In place of a hand, each forearm of our running robot ends in a rubber ball. We need the piece between tube and ball. The tube is aluminium, 30 mm outside with a 1.5 mm wall, and its far end is already closed. The ball is 60 mm across, with a flat 26 mm from its centre and a blind hole in that flat, 16 mm across and 36 mm deep. The ball's centre must lie 28 mm beyond the tube's end.

When the arm strikes something, the elbow's 35 N m at 350 mm puts about 100 N sideways on the ball. The joint never has to come apart. Rain and sweat from handling are to be expected; 60 a year.

Nothing has to be released, so both ends are bonded and the part is a simple turning in 6061-T6, left bare.

The tube end is 26.8 mm across and 20 mm long, which leaves 0.1 mm all round for adhesive in the 27 mm bore. A 2 mm collar as wide as the tube covers its cut edge and sets the ball's distance: 2 + 26 = 28 mm.

The peg for the ball is 15.9 mm across and 35 mm long, so 1 mm stays free at the bottom of the hole for surplus adhesive. With 100 N at the ball's centre, the peg's root sees 100 × 26 / 333 = 8 MPa.

A 10 mm bore runs right through. It saves weight and lets trapped air escape, first from the closed tube as the plug goes in, then from the ball's blind hole.

The part in FreeCAD (millimetres):

```python
"""Ball plug. z = 0 is the collar's face on the ball's flat; the tube's end lies at z = 2 and the ball's centre at z = -26."""

import FreeCAD as App
import Part
from FreeCAD import Vector

TUBE = (30, 1.5)
PLUG_DEEP = 20
PEG = (16, 36)


def turned(steps):
    """Revolves a profile of (diameter, z) or (diameter, z, chamfer) about Z."""
    corners, points = [Vector(s[0] / 2, 0, s[1]) for s in steps], []
    for k, (p, step) in enumerate(zip(corners, steps)):
        beside = (corners[k - 1], corners[(k + 1) % len(steps)])
        points += [p + (q - p).normalize() * step[2] for q in beside] if len(step) > 2 else [p]
    profile = Part.Face(Part.makePolygon(points + points[:1]))
    return profile.revolve(Vector(0, 0, 0), Vector(0, 0, 1), 360)


seat = TUBE[0] - 2 * TUBE[1] - 0.2
result = turned([(10, 2 + PLUG_DEEP), (seat, 2 + PLUG_DEEP, 1), (seat, 2), (TUBE[0], 2), (TUBE[0], 0), (PEG[0] - 0.1, 0), (PEG[0] - 0.1, 1 - PEG[1], 1), (10, 1 - PEG[1])])

Part.show(result)
```
